- Compound gear of a micro servo: takes the motor's motion and passes it on, slower. It turns on a fixed 1 mm steel pin. Datum: its seat on that pin, 2.6 mm across, z up.
- Driven by a pinion 5.6 mm away: 9 teeth, module 0.2, 25°, shift +0.35, 2.3 mm over tips, z -0.2 to 1.6.
- Drives a wheel 5.7 mm away on the other side: 47 teeth, module 0.2, 25°, shift -0.35, 9.7 mm over tips, z 1.05 to 1.85.
- Another gear rests on its top at z 1.9, by a ring 1.6 mm across.
- Free radius round the pin: 5.0 mm.
- 4,200 rpm; 4.2 mN m at stall. Greased. 200,000 a year.

The two centre distances give the teeth: 56 - 9 = 47 on the wheel and 57 - 47 = 10 on the pinion. Shifts mirror those of the mates.

I mould it in POM, which slides well on steel. Wheel, pinion and bore come from one mould half, so they run true to each other. The bore is 1.04 mm.

Under the pinion's roots only 0.28 mm of hub remains. Such a wall fills only if it is short, so the pinion is 1.1 mm long: it covers the driven wheel and stops at z 1.9, as the thrust face for the gear above. The wheel is 0.8 mm thick and ends 0.25 mm below the driven wheel.

Three gate wells at 3 mm radius feed the disc evenly. They are sunk by 0.15 mm and lie outside the seat, so no gate scar rubs.

The part in build123d (millimetres):

```python
"""First gear. Its fine pinion ends just above the wheel that it drives, so that the thin hub is short enough to fill"""

from collections import namedtuple
from math import acos, cos, degrees, pi, radians, tan
from build123d import *

GATE_WELL_D = 1.3
GATE_WELL_DEPTH = 0.15
SMALL_LEAD_IN = 0.15
BORE_LEAD_IN = 0.1
DECK = 16.5
ROOT_ROUND, FULL_ROUND = 0.15, 0.35
Stage = namedtuple("Stage", "pinion wheel module width shift pinion_addendum wheel_addendum wheel_round")
# Spur stages from the motor out; this gear is the wheel of the first and the pinion of the second.
# Behind each stage: its contact ratio as drawn and with all play taken up, and the bending stress in its roots at stall,
# where one tooth carries all. POM yields at 65 MPa
STAGES = [
    Stage(9, 47, 0.2, 0.8, 0.35, 0.9, 1.15, ROOT_ROUND),  # 1.38, 1.21; 11 MPa
    Stage(10, 47, 0.2, 0.8, 0.35, 0.9, 1.1, ROOT_ROUND),  # 1.35, 1.19; 45 MPa
    Stage(7, 23, 0.38, 1.7, 0.35, 0.88, 1, FULL_ROUND),  # 1.20, 1.11; 43 MPa
    Stage(7, 23, 0.38, 4.6, 0.35, 0.88, 1, FULL_ROUND),  # 1.20, 1.07; 47 MPa
]
PRESSURE_ANGLE, BACKLASH, TIP_CLEARANCE = 25, 0.03, 0.05
GEAR_SEAT_H = 0.1
WHEEL_GAP = 0.25
GEAR_FEET = [DECK + GEAR_SEAT_H + sum(stage.width + WHEEL_GAP for stage in STAGES[:k]) for k in range(4)]  # the wheels' undersides
GEAR_GATES, GEAR_GATE_R = 3, 3
NOSE_H = 0.2
RUNNING_PLAY = 0.04
PIN_D = 1
PILOT_H = 0.15
UP = (Align.CENTER, Align.CENTER, Align.MIN)
DOWN = (Align.CENTER, Align.CENTER, Align.MAX)


def level(z):
    return Plane.XY.offset(z)


def at_height(part, z):
    return part.edges().filter_by(lambda e: all(abs(e.position_at(t).Z - z) < 1e-4 for t in (0, 0.3, 1)))


def rims(part, z, d):
    """The round edges of diameter d at height z."""
    return at_height(part, z).filter_by(GeomType.CIRCLE).filter_by(lambda e: abs(2 * e.radius - d) < 1e-3)


def teeth_outline(z, stage, pinion):
    """A stage's pinion or wheel at height z: involute teeth with round roots, one of them along +x."""
    module, teeth, shift = (stage.module, stage.pinion, stage.shift) if pinion else (stage.module, stage.wheel, -stage.shift)
    own, mate = (stage.pinion_addendum, stage.wheel_addendum) if pinion else (stage.wheel_addendum, stage.pinion_addendum)
    alpha, pitch_r, step = radians(PRESSURE_ANGLE), module * teeth / 2, 360 / teeth
    base_r, tip_r, foot_r = pitch_r * cos(alpha), pitch_r + module * (shift + own), pitch_r + module * (shift - mate)
    thickness = module * (pi / 2 + 2 * shift * tan(alpha)) - BACKLASH / 2
    round_r = foot_r + (ROOT_ROUND if pinion else stage.wheel_round) * module
    start_r = max(base_r, round_r)

    def flank(r, side, turn=0.0):
        roll = acos(min(base_r / r, 1))
        half = thickness / (2 * pitch_r) + tan(alpha) - alpha - tan(roll) + roll
        return Vector(r, 0).rotate(Axis.Z, turn + side * degrees(half))

    radii = [start_r + (tip_r - start_r) * (k / 4) ** 1.5 for k in range(5)]
    with BuildSketch(level(z)) as outline:
        with BuildLine():
            for turn in (k * step for k in range(teeth)):
                for side in (-1, 1):
                    Spline([flank(r, side, turn) for r in radii])
                    if start_r > round_r:
                        Line(flank(round_r, side, turn), flank(start_r, side, turn))
                ThreePointArc(flank(tip_r, -1, turn), flank(tip_r, 0, turn), flank(tip_r, 1, turn))
                ThreePointArc(flank(round_r, 1, turn), flank(foot_r - TIP_CLEARANCE, 0, turn + step / 2), flank(round_r, -1, turn + step))
        make_face()
    return outline.sketch


k = 0
top = GEAR_FEET[2] - NOSE_H
axle_d = PIN_D
pilot_d = 0
nose_d = 0

width = STAGES[k].width
with BuildPart() as gear:
    extrude(teeth_outline(0, STAGES[k], False), amount=width, dir=(0, 0, 1))
    extrude(teeth_outline(width, STAGES[k + 1], True), amount=top - GEAR_FEET[k] - width, dir=(0, 0, 1))
    if pilot_d:
        Cylinder(pilot_d / 2, PILOT_H, align=UP, mode=Mode.SUBTRACT)
    if nose_d:
        Cylinder(nose_d / 2, NOSE_H, align=DOWN)
    with PolarLocations(GEAR_GATE_R, GEAR_GATES):
        Cylinder(GATE_WELL_D / 2, GATE_WELL_DEPTH, align=UP, mode=Mode.SUBTRACT)
    Hole((axle_d + RUNNING_PLAY) / 2)
    mouth = PILOT_H if pilot_d else -NOSE_H if nose_d else 0
    chamfer(rims(gear, mouth, axle_d + RUNNING_PLAY), BORE_LEAD_IN if nose_d else SMALL_LEAD_IN)

result = gear.part
```
